Joins a telescopic pole to the crossbeam of a solar-panel brush. Datum: underside of the foot, midway between its bolts; x along the beam, y rearward, z up, in mm.

- Two M5 bolts at x ±39, y 0.
- The pole's socket tilts about an axis along x at y 34, z 29, and needs the room from x -16.5 to 16.5. It tilts from 12° below level to 96° above it. From 18 mm off the axis it is a 38 mm barrel, with an 11 mm slot for the hose.
- On the left, a toothed ring of 26 diameter lies on the inner face round an M6 stud. It is held by six 3 mm dowels on a 12 mm circle. On the right sits a 12 mm pivot bush.
- A hose tee's 15 mm branch enters from the front at z 26.5, and ends at y -7.5.
- Behind it, hose jaws 23 x 11, their lower side edges rounded at 2 mm, sit at z 17.5, y -7 to 4, on two M3 screws at x ±7.25.
- Load: 150 N push and 29 N m about the tilt axis, through the dowels.
- 200 a year, outdoors.

One block holds pivot, tee and hose jaws, so their places cannot drift apart. At 200 a year it is milled from 6061 bar, from behind and from the front, and powder coated with its holes plugged, as bush, tee, dowels and threads leave no room for the coat.

Two 6 mm cheeks stand 33 mm apart. The torque puts 29/(6 × 0.006) = 806 N on each dowel, or 45 MPa on the 3 x 6 mm of cheek behind it. The cheeks are rounded at 15 mm about the pivot, which backs the whole toothed ring.

A 7 mm front wall joins the cheeks. The tee's branch fills a 15.1 mm hole in it, and an M3 set screw from above holds it there. Behind the wall, a ledge at z 17.5 carries the jaws, so a pull on the hose goes into the bracket. Further back the floor drops to the 6.5 mm foot and makes room for the socket. The pocket's corners have a 7.5 mm radius, which a stout cutter can follow.

The model, in CadQuery:

```python
"""Tilt bracket."""

import math
import cadquery as cq

BEAM_H = 20
BEAM_Z = 152  # its middle, above the glass
BEAM_TOP = BEAM_Z + BEAM_H / 2
SEAT_LEAD = 0.4
NOZZLE_Y = -36
TUBE_Z = 190
BAR_T = 1.5
FITTING_D = 15
TEE_BRANCH = 25.5
COLLET_L = 3
FOOT_L, FOOT_FRONT, FOOT_T, FOOT_BOLTS, FOOT_FILLET = 95, -19, 6.5, 78, 7.5
TOWER_W, CHEEK_T, FRONT_T, CHEEK_R, POCKET_R = 45, 6, 7, 15, 7.5  # the cheeks and their pocket
PIVOT_Y, PIVOT_H = 34, 29  # so far behind its jaws that the hose bends on 25 mm or more
FOOT_W = PIVOT_Y + CHEEK_R - FOOT_FRONT
FOOT_Z = BEAM_TOP + BAR_T
CHEEK_X = TOWER_W / 2 - CHEEK_T
JAW_L = 11
JAW_H = 9
JAW_SCREWS = 14.5
JAW_HOLES = [side * JAW_SCREWS / 2 for side in (-1, 1)]
JAW_Y = NOZZLE_Y + TEE_BRANCH + COLLET_L + 0.5 + JAW_L / 2
LEDGE_END, LEDGE_H = JAW_Y + JAW_L / 2, TUBE_Z - JAW_H - FOOT_Z  # their seat in the bracket
DOWEL_D = 3
DOWEL_RING = 12
DOWELS = 6
STUD_HOLE = 6.2
BUSH_HOLE = 12
CLEARANCE = {3: 3.4, 4: 4.5, 5: 5.5, 6: 6.6}
PITCH = {3: 0.5, 4: 0.7, 5: 0.8, 6: 1}


def drill_point(d):
    """The length of a twist drill's 118 degree point."""
    return d / 2 / math.tan(math.radians(59))


def tapped(d, mouth, thread_depth, drill_depth):
    """A blind hole with a coarse thread, which ends in the drill's point."""
    core = d - PITCH[d]
    return (
        cq.Workplane("XZ", origin=mouth)
        .polyline([
            (0, 0),
            (d / 2, 0),
            (d / 2, -thread_depth),
            (core / 2, -thread_depth),
            (core / 2, -drill_depth),
            (0, -drill_depth - drill_point(core)),
        ])
        .close()
        .revolve(360, (0, 0), (0, 1))
    )


def bracket_body():
    """The bracket from the front."""
    half = [(FOOT_L / 2, 0), (FOOT_L / 2, FOOT_T), (TOWER_W / 2, FOOT_T), (TOWER_W / 2, PIVOT_H + CHEEK_R)]

    def is_inner(edge):
        c = edge.Center()
        return abs(abs(c.x) - TOWER_W / 2) < 0.01 and abs(c.z - FOOT_T) < 0.01

    def is_outer(edge):
        c = edge.Center()
        return c.z > 1 and (abs(c.x) > FOOT_L / 2 - 0.01 or c.z > PIVOT_H)

    return (
        cq.Workplane("XZ", origin=(0, FOOT_FRONT, 0))
        .polyline(half + [(-x, z) for x, z in half[::-1]])
        .close()
        .extrude(-FOOT_W)
        .edges("|Y").filter(is_inner).fillet(FOOT_FILLET)
        .edges("|Y").filter(is_outer).fillet(1.5)
    )


def bracket_pocket(start, floor):
    return (
        cq.Workplane("XY", origin=(0, start, floor))
        .box(2 * CHEEK_X, FOOT_W, 2 * PIVOT_H, centered=(True, False, False))
        .edges("|Y").fillet(POCKET_R)
    )


def cheek_corner():
    """What is cut from the cheeks to round them about the pivot."""
    middle = CHEEK_R * math.sqrt(0.5)
    return (
        cq.Workplane("YZ", origin=(0, PIVOT_Y, PIVOT_H))
        .moveTo(CHEEK_R, 0)
        .lineTo(CHEEK_R + 1, 0)
        .lineTo(CHEEK_R + 1, CHEEK_R + 1)
        .lineTo(0, CHEEK_R + 1)
        .lineTo(0, CHEEK_R)
        .threePointArc((middle, middle), (CHEEK_R, 0))
        .close()
        .extrude(TOWER_W, both=True)
    )


DOWEL_HOLE = DOWEL_D - 0.02
TEE_HOLE, TEE_MOUTH = FITTING_D + 0.1, (0, FOOT_FRONT, TUBE_Z - FOOT_Z)
TEE_SCREW = (0, FOOT_FRONT + FRONT_T / 2, PIVOT_H + CHEEK_R)  # mouth of the set screw that holds the tee
TEE_SCREW_WALL = TEE_SCREW[2] - TEE_MOUTH[2] - TEE_HOLE / 2
LEDGE_HOLES = [((x, JAW_Y, LEDGE_H), 8, 9.5) for x in JAW_HOLES]  # mouth, and the depths of thread and drill

bracket = bracket_body()
for start, floor in ((FOOT_FRONT + FRONT_T, LEDGE_H), (LEDGE_END, FOOT_T)):
    bracket = bracket.cut(bracket_pocket(start, floor))
for hole in LEDGE_HOLES:
    bracket = bracket.cut(tapped(3, *hole))
bracket = bracket.cut(cheek_corner())

# the pivot: stud and dowels in one cheek, the bush in the other
pivot = cq.Workplane("YZ", origin=(0, PIVOT_Y, PIVOT_H))
bracket = (
    bracket
    .copyWorkplane(pivot)
    .pushPoints([(0, 0)])
    .hole(STUD_HOLE, TOWER_W)
    .copyWorkplane(pivot)
    .polarArray(DOWEL_RING / 2, 0, 360, DOWELS)
    .hole(DOWEL_HOLE, TOWER_W)
    .copyWorkplane(pivot.workplane(offset=TOWER_W / 2))
    .pushPoints([(0, 0)])
    .cskHole(BUSH_HOLE, BUSH_HOLE + 2 * SEAT_LEAD, 90, depth=TOWER_W / 2)
)

# the tee's seat and its set screw, and the foot's bolts
bracket = (
    bracket
    .copyWorkplane(cq.Workplane("XZ", origin=TEE_MOUTH))
    .pushPoints([(0, 0)])
    .cskHole(TEE_HOLE, TEE_HOLE + 2 * SEAT_LEAD, 90, depth=FRONT_T)
    .copyWorkplane(cq.Workplane("XY", origin=TEE_SCREW))
    .pushPoints([(0, 0)])
    .hole(3, TEE_SCREW_WALL + 1)
    .copyWorkplane(cq.Workplane("XY", origin=(0, 0, FOOT_T)))
    .pushPoints([(side * FOOT_BOLTS / 2, 0) for side in (-1, 1)])
    .hole(CLEARANCE[5], FOOT_T)
)

result = bracket
```
